The drive of a robot carriage hangs below the carriage plate on two posts, 87 mm to either side of its axis along the track, with 87 mm between the plate's underside and the drive's mounting plate and a gearbox up to 130 mm square between them. Each post is held at both ends by two M10 screws 70 mm apart across the track; the upper ones stand in slots, and a push screw, whose tip reaches to 55 mm from the drive's axis, bears on the post 16 mm below the plate to set the gear mesh. The pinion pushes with up to 4,000 N along the track, 127 mm below the plate; 80 posts are needed a year.

This is a spacer that must keep its length and take a push from the side. I use 30 × 110 mm bright flat bar in S235, sawn and then faced at both ends to 87 mm, so that the two posts hang the drive square.

The 110 mm width brings the post's edge to 55 mm, where the push screw meets it. At 30 mm thick, its inner face is 72 mm from the axis and clears the gearbox by 7.

The 4,000 N tips the drive: 4,000 × 127 / 174 = 2.9 kN up or down in each post, or 1.5 kN a screw. In bending, half the force on a free 87 mm length gives 174 N·m over 16,500 mm³, 11 MPa. The two screws at the post's end hold that moment too, over half its thickness: 174 / 0.015 / 2 = 5.8 kN more in each, so 7.3 kN a screw in all. M10 screws of class 8.8, tightened to about 25 kN each, bear this and keep the joint shut.

The M10 threads are blind, 22 mm deep.

CAD program (CadQuery, mm):

```python
"""Drive post. Its origin is the middle of its lower end, on the drive's mounting plate, with x along the track and z up; RISER_TOP and the sizes ending in _Z are heights from the floor."""

import math
import cadquery as cq

PITCH = {10: 1.5}
TAP_DRILL = {10: 8.5}
POINT = 140  # angle of a drill's point


def both(v, about=0):
    return (about - v, about + v)


RISER_TOP = 710
SEAT_T = 20
SHIM_T = 5
SLEEPER_T, SLEEPER_Z = 15, RISER_TOP + SEAT_T + SHIM_T
BED_Z = SLEEPER_Z + SLEEPER_T
BEAM_H = 100
PAD_T = 20
RAIL_Z = BED_Z + BEAM_H + PAD_T
BLOCK_H = 42
CARRIAGE_Z = RAIL_Z + BLOCK_H
POST_T = 30
POST_W = 110
POST_BOLT_Y = both(35)
DRIVE_Z = 825
POST_H = CARRIAGE_Z - DRIVE_Z
POST_TAP, POST_TAP_DEPTH = 10, 22


def tapped_hole(d, depth):
    """A blind tapped hole to cut, with its mouth at the origin, going down."""
    r, core = d / 2, TAP_DRILL[d] / 2
    drilled_depth = depth + 2 * PITCH[d]
    tip = drilled_depth + core / math.tan(math.radians(POINT / 2))
    return (
        cq.Workplane("XZ")
        .polyline([(0, 0), (r, 0), (r, -depth), (core, -depth), (core, -drilled_depth), (0, -tip)])
        .close()
        .revolve(360, (0, 0, 0), (0, 1, 0))
    )


hole = tapped_hole(POST_TAP, POST_TAP_DEPTH)

result = cq.Workplane("XY").box(POST_T, POST_W, POST_H, centered=(True, True, False))
for y in POST_BOLT_Y:
    result = result.cut(hole.translate((0, y, POST_H)))
    result = result.cut(hole.mirror("XY").translate((0, y, 0)))
```
